This is the near end of a floating strut in a sound sculpture. It anchors cords, houses a circuit board and holds a small loudspeaker that plays into a clear pipe. Positions run from the inner end, which faces the pipe.

- A clamp collar, 40 mm bore and 46 mm outside, covers the first 56 mm and thrusts toward the cords.
- Three fins, 3.04 mm thick, at 0, 120 and 240°: their tabs reach in to 17 mm radius between 32 and 46 mm.
- A 2.9 mm tapping screw through the collar at 39 mm, 60°.
- Driver: 32 mm rim, 8 mm high; 24 mm body, 14.5 mm deep overall.
- Board, 96 x 28 mm, on a carrier shaped for a 40 mm bore. It is fixed at 180° by a 3 mm peg with a screw 8 mm to each side, and goes in from the cord end.
- A plug of 13.8 x 4.5 mm enters from the side, at 90°, near the board's inner end.
- Four cords up to 4 mm, 125 N each at most.
- One a year.

Two diameters settle the outline. The collar needs a 40 mm spigot, and the board's carrier needs a 40 mm bore. With 4 mm of wall round that bore, the sleeve is 48 mm outside, and the step between the two is the shoulder that takes the collar's thrust. The sleeve part is 120 mm long, for the 96 mm board and a ring of ten 5.5 mm cord holes beyond it.

It is printed in PETG, cord end down. The bore narrows from 40 to 28 mm at 45°, and the 16 mm side port has a pointed roof, so neither needs support.

The spigot's 28 mm bore clears the driver's body, and a seat of 32.4 x 8 mm takes its rim. Three slots, 3.44 mm wide, key the fins' tabs and leave 2.8 mm of wall behind them. The bars at the cord holes are about 4 x 4 mm: 125 × 5.5 / 4 / 10 = 17 MPa.

CAD program (CadQuery, mm):

```python
"""Sleeve plug. The near end of strut D, long enough to house a voice board, with a seat for the driver at its inner end.
z runs from the cord end, so a position in the brief, which runs from the inner end, is 176 - z."""

import math
import cadquery as cq

SMALL = 40
PLAY = 0.2  # a side, in printed sockets
EDGE = 0.5  # broken edges and lead-ins
PILOT = 2.3
PASS = 3.4
TAPPER_L = 9.5
RIM = 4  # width and height of the bar that a cord is tied round
EYE_HOLE = 5.5
DOWEL = 3.2  # the hole that the peg of the board's carrier enters
SLEEVE_D, SHOULDER, LENGTH, BORE = 48, 120, 176, 28
BOARD_AT = 60
EYES = 10
PORT, PORT_AT = 16, 106  # the port passes a six-way plug of 13.8 x 4.5
FIN_T = 3.04
TAB_R, TAB_L = 17, 14  # the tab that keys a plug
FIN_ANGLES = (0, 120, 240)
SCREW_TURN = 60
WINDOW = 10  # where a fin's tab passes the collar
DRIVER_D, DRIVER_RIM = 32, 8  # the exciter in the sleeve of strut D
SLED_SCREWS = 16


def sink(r, angle, z, d, depth):
    """A hole that goes in towards the axis."""
    a = math.radians(angle)
    out = (math.cos(a), math.sin(a), 0)
    plane = cq.Plane(origin=(r * out[0], r * out[1], z), xDir=(0, 0, -1), normal=out)
    return cq.Workplane(plane).circle(d / 2).extrude(-depth)


r, bore = SLEEVE_D / 2, BORE / 2
crown, neck = r - RIM, SHOULDER - RIM
seat = DRIVER_D / 2 + PLAY

part = (
    cq.Workplane("XZ")
    .polyline([
        (crown + EDGE, 0), (r - EDGE, 0), (r, EDGE), (r, SHOULDER), (SMALL / 2, SHOULDER), (SMALL / 2, LENGTH),
        (seat + EDGE, LENGTH), (seat, LENGTH - EDGE), (seat, LENGTH - DRIVER_RIM), (bore, LENGTH - DRIVER_RIM),
        (bore, neck), (crown, neck - crown + bore), (crown, EDGE),
    ])
    .close()
    .revolve(360, (0, 0, 0), (0, 1, 0))
)

for k in range(EYES):
    part = part.cut(sink(r, 360 * k / EYES, RIM + EYE_HOLE / 2, EYE_HOLE, RIM + 1))

# For the fins' tabs, and a pilot hole for the collar's screw.
tab_z = SHOULDER + WINDOW
part = part.cut(sink(SMALL / 2, SCREW_TURN, tab_z + TAB_L / 2, PILOT, TAPPER_L))
slot = (
    cq.Workplane("XY")
    .box(SMALL / 2, FIN_T + 2 * PLAY, TAB_L + 2 * PLAY, centered=(False, True, False))
    .translate((TAB_R - PLAY, 0, tab_z))
)
for angle in FIN_ANGLES:
    part = part.cut(slot.rotate((0, 0, 0), (0, 0, 1), angle))

for z, d in ((BOARD_AT - SLED_SCREWS / 2, PASS), (BOARD_AT, DOWEL), (BOARD_AT + SLED_SCREWS / 2, PASS)):
    part = part.cut(sink(r, 180, z, d, RIM + 1))

# the leads' way in, with a roof that prints without support
w = PORT / 2 / math.sqrt(2)
port = (
    cq.Workplane("XZ", origin=(0, 0, PORT_AT))
    .moveTo(-w, w)
    .threePointArc((0, -PORT / 2), (w, w))
    .lineTo(0, 2 * w)
    .close()
    .extrude(-r)
)

result = part.cut(port)
```
